Lights and aerials stand on the arms of a washing drone, and this part holds them there. It must fit anywhere along a 30 mm aluminium tube with a 1 mm wall, and come off again. Each mast has a foot of 18 x 28 mm or longer, the 28 mm lying across the tube, save the heaviest, whose foot is round and 36 mm across. The foot sits 22 mm above the tube's axis and takes two M3 screws, 10 mm to either side of the centre. Where a mast takes its lead from the tube, a hollow 6.6 mm pilot under the foot carries it down into a 7 mm hole there. The heaviest of these is about 0.2 kg, centred 200 mm above the axis, and sees 3 g on landing. Its feeler can push 6 N along the tube, 312 mm up. Rotor blades pass below, so nothing may reach more than 35 mm under the axis. Yearly need: 420.

A slit ring grips the tube without drilling it, and one screw frees it; a mast with a pilot must first be unscrewed and lifted off. I mill it from 6061-T6 flat bar: the whole outline and the 30 mm bore come from one side, and the 1.5 mm slit is cut last.

The ring is 37 mm across and 16 mm long. Its top grows into a flat pad, 28 mm wide and 22 mm above the axis, to match the mast's foot; the round foot overhangs it all round. A 7 mm hole between its two M3 threads passes the pilot, which also keeps the collar from turning on the tube.

The landing load is 0.2 x 3 x 9.81 = 6 N; taken sideways at 200 mm, that is 1.2 N m. The pilot takes that if the grip slips. Along the tube the feeler's 6 N x 312 mm gives 1.9 N m, small for a 16 mm long grip.

The ears point down and end 27 mm below the axis, inside the 35 mm limit. An M3 screw pinches them.

The part in CadQuery (millimetres):

```python
"""Collar. Slit collar with a pad for what stands on the arm."""

import math
import cadquery as cq

arm_d = 30
tube_lead_hole = 7
collar_w, collar_d, collar_pad_z, collar_pad_w, collar_screw = 16, 37, 22, 28, 10
collar_ear_z, collar_ear_w, collar_pinch_z, collar_slit = 27, 14, 22, 1.5
collar_thread = 6
PITCH = {3: 0.5, 4: 0.7}
CLEAR = {3: 3.4, 4: 4.5}


def drill(place, d, depth):
    return place.circle(d / 2).extrude(-depth)


def tap(place, d, depth, pitch=None, core=None):
    """A blind thread, with its core hole drilled two pitches deeper."""
    pitch = pitch or PITCH[d]
    return drill(place, d, depth).union(drill(place, core or d - pitch, depth + 2 * pitch))


def collar_body():
    side = cq.Workplane("YZ", origin=(-collar_w / 2, 0, 0))
    pad = (
        cq.Workplane("XY")
        .box(collar_w, collar_pad_w, collar_pad_z, centered=(True, True, False))
        .edges("|X")
        .fillet(1.5)
    )
    ear = (
        cq.Workplane("XY", origin=(0, 0, -collar_ear_z))
        .box(collar_w, collar_ear_w, collar_ear_z, centered=(True, True, False))
        .edges("|X")
        .fillet(1.5)
    )
    return (
        side.circle(collar_d / 2)
        .extrude(collar_w)
        .union(pad)
        .union(ear)
        .edges("|X")
        .filter(
            lambda e: abs(math.hypot(e.Center().y, e.Center().z) - collar_d / 2) < 0.01
            and abs(e.Center().z) > 1
        )
        .fillet(4.5)
        .cut(cq.Workplane("YZ", origin=(-collar_w / 2, 0, 0)).circle(arm_d / 2).extrude(collar_w))
    )


slit = cq.Workplane("XY", origin=(0, 0, -collar_ear_z / 2)).box(collar_w, collar_slit, collar_ear_z)
pinch = cq.Workplane("ZX", origin=(0, collar_ear_w / 2, -collar_pinch_z))
pad_top = cq.Workplane("XY", origin=(0, 0, collar_pad_z))
screws = cq.Workplane("XY", origin=(0, 0, collar_pad_z)).pushPoints([(0, collar_screw), (0, -collar_screw)])

result = (
    collar_body()
    .cut(slit)
    .cut(drill(pinch, 3, collar_ear_w))
    .cut(drill(pinch, CLEAR[3], collar_ear_w / 2))
    .cut(drill(pad_top, tube_lead_hole, collar_pad_z))
    .cut(tap(screws, 3, collar_thread))
)
```
